An attendant lowers a wheelchair user's raised leg with one hand under the calf and the other on this grip. It sits on the end of the release handle.

Requirements:
- Fits a chromed steel bar 8 mm across, whose last 50 mm is straight.
- Pulled sideways with up to 60 N, by hands that may be wet, gloved or weak.
- Must not work loose or turn freely, and is fitted at the bench without adhesive or fasteners.
- No hard edges: it stands out at the side of the chair and will be knocked.
- -20 to 50 °C, outdoors.
- 20,000 a year.

The hand needs something to hook its fingers behind, and the chair's side needs something soft. A one-piece rubber knob answers both and grips the bar by its own stretch.

The bore is 7.2 mm for the 8 mm bar, an interference of 0.8 mm, and 30 mm deep, so a sideways pull is spread over a long seat. The bar's end is then covered by 21.5 mm of rubber.

The grip is a ball 27 mm across on a neck that tapers to 18 mm at the base, where 5.4 mm of rubber surrounds the bore. Fingers close behind the ball and pull without squeezing. The base has a 2 mm radius. Overall length is 51.5 mm.

It is compression moulded and parted round the ball's widest line, so both halves of the mould draw freely; a plain core forms the bore.

CAD program (CadQuery, mm):

```python
"""Knob."""

from math import cos, radians, sin
import cadquery as cq

ROD_D = 8
ARM_LENGTH = 56
KNOB_AT, KNOB_BASE, KNOB_BALL, KNOB_LENGTH = 26, 18, 27, 38  # length: to the ball's centre
RUBBER_GRIP = 0.8  # interference of the bore on the bar


def radial(r, angle):
    return cq.Vector(r * cos(radians(angle)), r * sin(radians(angle)))


centre = cq.Vector(0, KNOB_LENGTH)
waist = radial(KNOB_BALL / 2, -18) + centre
shoulder = radial(KNOB_BALL / 2, 36) + centre
knob = (
    cq.Workplane("XZ")
    .lineTo(KNOB_BASE / 2, 0)
    .lineTo(waist.x, waist.y)
    .threePointArc((shoulder.x, shoulder.y), (0, KNOB_LENGTH + KNOB_BALL / 2))
    .close()
    .revolve(360, (0, 0, 0), (0, 1, 0))
    .faces("<Z")
    .edges()
    .fillet(2)
    .faces("<Z")
    .workplane(origin=(0, 0, 0))
    .hole(ROD_D - RUBBER_GRIP, ARM_LENGTH - KNOB_AT)
)

result = knob
```
